Two chains lift a reach truck's fork carriage, and this part takes their pull and passes it to the carriage's two side plates. With the free-lift cylinder's axis as datum, the side plates' inner faces stand 202 mm to either side and run from 7 mm behind to 225 mm in front. The chains end in M16 studs, 54 mm to either side and 52 mm in front, each pulling up with as much as 17.3 kN and held by a nut above and below. The wire of the encoder that measures the carriage's height comes up from below and is fastened between the side plates too, 130 mm to the left and 73 mm in front. The cylinder, 80 mm in diameter, stands still while the carriage travels along it. Fork bars slide sideways 229 mm in front, and the room in height is about 100 mm. The carriage works indoors; 200 are needed a year.

The part is a flat bridge welded between the two side plates, 404.5 mm long and 25.4 mm thick. It reaches from 25 to 203 mm in front of the datum, which leaves 26 mm to the fork bars and a long weld at each end.

The cylinder would foul its rear edge, so a notch with slanted flanks steps back to 60 mm and stays 20 mm clear all round. The studs pass through 16.5 mm holes, with 7 mm of metal left to the notch. The encoder's wire would find nothing to hold it on a plate with the studs' holes alone, so its end is screwed into an M4 hole, tapped 8 mm deep from below, 130 mm to the left and 73 mm in front.

The notch also makes the weakest section, 143 mm wide. Treated as simply supported, the plate sees 17.3 kN × 148 mm = 2.56 kN m on 15,400 mm³, or 166 MPa. S355 has about twice that. Plate of this thickness is plasma-cut, and the holes are drilled so that the nuts sit square.

CAD program (CadQuery, mm):

```python
"""Anchor plate. The free-lift cylinder's axis, the brief's datum, stands at x = 0, y = FREE_Y; y runs to the front, and z up from the plate's underside."""

import math
import cadquery as cq

PITCH = {4: 0.7}


def tan(angle):
    return math.tan(math.radians(angle))


def both_halves(half):
    """An outline that is symmetric about x = 0, from its right half."""
    return half + [(-x, y) for x, y in reversed(half)]


INCH = 25.4
T25 = 25.4
RAIL_W = 1.75 * INCH
RAIL_GAP = 3
MAST_X = 370
FORK_PLATE_X = MAST_X - 3 * (RAIL_W + RAIL_GAP)
SHEAVE_R = 52
SHEAVE_BEARING = (30, 72, 30.2)
SHEAVE_GAP = 3.9
SHEAVE_OFF = SHEAVE_BEARING[2] / 2 + SHEAVE_GAP
FREE_Y = 697
CROSSHEAD_W = 2.75 * INCH
FREE_X = CROSSHEAD_W / 2 + SHEAVE_OFF
FREE_WIRE = (-130, 770)  # the height encoder's wire is fastened here, from below
PLATE_X = FORK_PLATE_X - T25


def tapped_blind(d, depth, at):
    """A blind tapped hole, upwards from the underside, with its drilled core and point."""
    r = d / 2
    core, deep = r - PITCH[d] / 2, depth + 3 * PITCH[d]
    return (
        cq.Workplane("XZ", origin=(*at, 0))
        .polyline([(0, 0), (r, 0), (r, depth), (core, depth), (core, deep), (0, deep + core * tan(31))])
        .close()
        .revolve(360, (0, 0), (0, 1))
    )


y = FREE_Y + SHEAVE_R

result = (
    cq.Workplane("XY")
    .polyline(both_halves([(22, y + 8), (62, y - 27), (PLATE_X, y - 27), (PLATE_X, 900)]))
    .close()
    .extrude(T25)
    .pushPoints([(FREE_X, y), (-FREE_X, y)])
    .circle(16.5 / 2)
    .cutThruAll()
    .cut(tapped_blind(4, 8, FREE_WIRE))
)
```
